Rain and spray must stay off the flight electronics on top of the drone. Design the cover.

Datum: top of the body plate at its centre, nose toward -y. Under the cover is a deck, 120 x 140 mm, centred on y -15, with units up to 31 mm above the plate. Their cables leave sideways. The cover sits on a foam gasket held to 2 mm by spacers at six M3 screws, at x ±94 and y -88, -13 and 62.

A 3.5 mm antenna lead enters from the front in a grommet that needs an 8 mm hole, at x 16 and 38 mm up. The antenna's mast foot begins at y -132. Stay below 110 mm, clear of the antenna. The cover carries no load beyond wind and handling, but stands in full sun. Yearly need: 200.

A light cover in sun and spray, 200 a year, suits vacuum forming: one raised tool and a trim jig. ASA stands up to sunlight without paint. I start from 2.5 mm sheet and count on 1.6 mm after drawing.

The walls must leave the tool, so the sides lean about 7 degrees and the ends more. Edges are rounded to 10 mm, so that the sheet doesn't thin sharply there. The top falls away fore and aft from a ridge, and water runs off.

At the base the inside is 170 mm wide and 200 mm long. That leaves 25 mm on each side of the deck. The flange is 202 x 222 mm; its front edge, at y -124, stays 8 mm clear of the mast's foot. Six 3.4 mm holes meet the spacers.

The lead's hole is drilled square to the front wall, so the grommet seats evenly. But that wall leans back, so the hole slopes down about 9 degrees inward, and rain that runs down the lead from the antenna can follow it in to the electronics. The grommet alone doesn't stop this, so I have it sealed at assembly, once the lead is through: a bead of neutral-cure silicone closes all round the lead, covers the grommet and laps 3 mm onto the sheet. It must cure before the drone flies. Whoever draws the lead out later has to cut the bead and lay a new one.

The model, in CadQuery:

```python
"""Hood. z = 0 is the flange's underside, 2 mm above the body plate."""

import math
import cadquery as cq

CLEAR = {3: 3.4, 4: 4.5, 5: 5.5, 6: 6.6}
MAST_WAY = (16, 36)
MAST_WAY_D = 8
HOOD_T = 1.6
HOOD_ROUND = 10
HOOD_FLANGE, HOOD_Y, HOOD_CORNER = (202, 222), -13, 14
HOOD_SCREWS = [(x, HOOD_Y + y) for x in (-94, 94) for y in (-75, 0, 75)]
HOOD_FACETS = [
    ((85, 0, 0), (85, 1, 0), (78, 0, 56)),
    ((78, 0, 56), (78, 1, 56), (56, 0, 84)),
    ((0, -114, 0), (1, -114, 0), (0, -106, 48)),
    ((0, -106, 48), (1, -106, 48), (0, -80, 76)),
    ((0, 86, 0), (1, 86, 0), (0, 76, 44)),
    ((0, 76, 44), (1, 76, 44), (0, -5, 84)),
    ((0, -5, 84), (1, -5, 84), (0, -84, 76)),
    ((0, 0, -20), (1, 0, -20), (0, 1, -20)),
]
FRONT_FOOT, _, FRONT_HEAD = (cq.Vector(*p) for p in HOOD_FACETS[2])
FRONT_WAY = cq.Vector(1, 0, 0).cross(FRONT_HEAD - FRONT_FOOT).normalized()
MAST_WAY_AT = FRONT_FOOT + (FRONT_HEAD - FRONT_FOOT) * (MAST_WAY[1] / FRONT_HEAD.z) + cq.Vector(MAST_WAY[0], 0, 0)


def faceted(facets, inside, radius, inset=0):
    """A convex body, alike left and right, with all edges rounded; inset gives the same body so much smaller all round."""
    block = cq.Workplane("XY").box(1200, 1200, 1200).translate(inside)
    for corners in facets:
        for hand in (1, -1):
            a, b, c = (cq.Vector(hand * x, y, z) for x, y, z in corners)
            inward = (b - a).cross(c - a).normalized()
            inward = inward * math.copysign(1, inward.dot(cq.Vector(*inside) - a))
            if hand > 0 or abs(inward.x) > 1e-6:
                plane = cq.Plane(origin=a + inward * radius, normal=inward)
                block = block.intersect(cq.Workplane(plane).rect(4000, 4000).extrude(4000))
    return block.union(block.shell(radius - inset))


def hood_form(skin, base=10):
    """The forming tool on its table, grown by the sheet that lies on it."""
    above = cq.Workplane("XY", origin=(0, 0, -base / 2)).rect(600, 600).extrude(600)
    table = (
        cq.Workplane("XY", origin=(0, HOOD_Y, -base))
        .rect(HOOD_FLANGE[0] + 40, HOOD_FLANGE[1] + 40)
        .extrude(base + skin)
    )
    form = faceted(HOOD_FACETS, (0, 0, 30), HOOD_ROUND, -skin).intersect(above).union(table)
    top = form.faces("|Z").faces(">Z").val()
    return form.newObject(top.innerWires()[0].Edges()).fillet(4 - skin)


outline = (
    cq.Workplane("XY", origin=(0, HOOD_Y, 0))
    .rect(*HOOD_FLANGE)
    .extrude(100, both=True)
    .edges("|Z")
    .fillet(HOOD_CORNER)
)
screw_holes = cq.Workplane("XY").pushPoints(HOOD_SCREWS).circle(CLEAR[3] / 2).extrude(HOOD_T + 1)
# antenna lead, sealed in its grommet with silicone at assembly
mast_way = (
    cq.Workplane(cq.Plane(origin=MAST_WAY_AT - FRONT_WAY * HOOD_T, normal=FRONT_WAY))
    .circle(MAST_WAY_D / 2)
    .extrude(3 * HOOD_T)
)

hood = (
    hood_form(HOOD_T)
    .cut(hood_form(0, 12))
    .intersect(outline)
    .cut(screw_holes)
    .cut(mast_way)
)

result = hood
```
